- Cross member in the chassis of a greenhouse robot. It also carries one of the two runners on which a 50 kg battery slides out sideways.
- Datum: the member's middle, x across the chassis.
- It lies on two lengthwise beams, each 40 mm wide, centred at x = ±200.
- At each end it meets an upright post whose inner face is at x = ±315.
- The runner is 620 mm long and 36 mm high. It lies flat against one flank, its middle 20 mm above the beams' tops, and has five M5 screws at x = 0, ±140 and ±280.
- Load: half the battery, 250 N, which can stand at x = -310 as the pack comes out.
- The posts carry the deck, on which the tower, the arm and the crate store stand: allow 1,000 N down on each end of the member.
- The far side can't be reached with a spanner once the chassis is welded.
- Humid air. 120 a year.

The member bridges two beams and overhangs them by 95 mm, where the posts load it, and the battery too as it slides out. A 40 x 40 x 1.5 hollow section in S235 welds straight to beams and posts, and puts its flank's middle at the 20 mm that the runner needs. At the beam's middle, 1,000 N x 115 mm from the post and 250 N x 110 mm from the battery make 142,500 N mm. Over a section modulus of 2,750 mm³ that gives about 52 MPa, less than a quarter of the steel's yield strength of 235 MPa, so the thin wall is ample.

It is sawn to 630 mm, to fit between the posts. A 1.5 mm wall is too thin to tap for M5, and nobody can hold a nut behind it. So one flank has five 7 mm holes, lightly countersunk, for rivet nuts that are set from outside and lie flush under the runner. They sit at mid-height, where bending under the battery's weight hardly stresses the wall. The holes are drilled in a jig, which keeps their pitch true to the runner. The tube is coated together with the chassis.

CAD program (CadQuery, mm):

```python
"""Bay tube."""

import cadquery as cq

TUBE = 40
LIGHT_WALL = 1.5
SIDE = 355  # outer face of the side posts
RUNNER_SCREWS_X = (-280, -140, 0, 140, 280)
RIVET_NUT = {4: (6, 6.9, 8.5, 4.5), 5: (7, 7.9, 10, 5.5), 6: (9, 9.9, 12, 6.5)}  # countersunk: hole, head, length as set, thread's length


def rounded(width, height, radius):
    return cq.Sketch().rect(width, height).vertices().fillet(radius)


def box_tube(w, h, wall, start, end, plane):
    """Cold-formed hollow section along the plane's normal."""
    section = cq.Workplane(plane).workplane(offset=start)
    outside = section.placeSketch(rounded(w, h, 2 * wall)).extrude(end - start)
    inside = section.placeSketch(rounded(w - 2 * wall, h - 2 * wall, wall)).extrude(end - start)
    return outside.cut(inside)


ALONG_X = "YZ"
length = 2 * (SIDE - TUBE)
w = TUBE
h = TUBE
hole, head = RIVET_NUT[5][:2]

result = (
    box_tube(w, h, LIGHT_WALL, -length / 2, length / 2, ALONG_X)
    .copyWorkplane(cq.Workplane("ZX", origin=(0, TUBE / 2, 0)))
    .pushPoints([(0, x) for x in RUNNER_SCREWS_X])
    .cskHole(hole, head, 90, depth=5)
)
```
